- The pin holds a parachute launcher's spring-loaded plate down until a flat sear slides off it.
- Datum: the fixed face that the sear bears on, z = 0. The pin comes down to it through a 6.3 mm hole with a funnel above.
- Sear: 1.5 mm thick, just under z = 0, with a 3.9 mm slot that goes round the pin.
- Plastic plate: 6 mm bore from z = 41.5 to 58, then a recess 10.5 mm across and 1.5 deep. The pin is pressed in from above.
- A servo's case lies 6.75 mm below z = 0.
- Pull: 69 N upwards on the plate, held for months.
- Whoever cocks the launcher pushes the plate a little too far and can't see the hole.
- Damp air; 80 a year.

A groove for the sear, a head for the plate and a point for the hole: all round, so it is turned, from free-cutting 303 stainless, passivated against damp air.

The body is 6 mm. Its neck is 3.5 mm, which passes the 3.9 mm slot, and at 69 N it sees 7 MPa. The neck is 3.5 mm long though the sear is only 1.5 mm thick. The spare 2 mm lets the plate be pushed too far while the sear swings in.

Below the neck a 3 mm nose takes the sear, with a 1.5 mm chamfer to find the hole. Pushed 2 mm too far, the tip is 6.5 mm below the datum, still short of the servo.

In the plate the pin is 6.08 mm for a press fit, but the load goes to the 10 mm head, so the grip in plastic may relax without letting go.

CAD program (build123d, mm):

```python
"""Latch pin, head up. The brief's datum, the face that the sear bears on, is at ANVIL_Z here: z = 0 lies 6.5 mm above it."""

from build123d import *

UP = (Align.CENTER, Align.CENTER, Align.MIN)
SEAT_FLOOR = 1
ANVIL_Z = -6.5
SPRING_FITTED = 48
PUSH_T = 4
PUSH_BOSS = 14
PIN_D, PIN_PRESS, PIN_HEAD_D, PIN_HEAD_H, PIN_NECK_D, PIN_NECK_H, PIN_NOSE, PIN_POINT = 6, 0.08, 10, 1.5, 3.5, 3.5, 3, 1.5
SEAR_T = 1.5
PUSH_Z = SEAT_FLOOR + SPRING_FITTED
SEAR_Z = ANVIL_Z - SEAR_T

head = PUSH_Z + PUSH_T - PIN_HEAD_H
with BuildPart() as pin:
    for d, low, high in ((PIN_D, SEAR_Z - PIN_NOSE, SEAR_Z), (PIN_NECK_D, SEAR_Z, head), (PIN_D, SEAR_Z + PIN_NECK_H, head), (PIN_D + PIN_PRESS, PUSH_Z - PUSH_BOSS, head), (PIN_HEAD_D, head, head + PIN_HEAD_H)):
        with Locations((0, 0, low)):
            Cylinder(d / 2, high - low, align=UP)
    chamfer(pin.edges().group_by(Axis.Z)[0], PIN_POINT)

result = pin.part
```
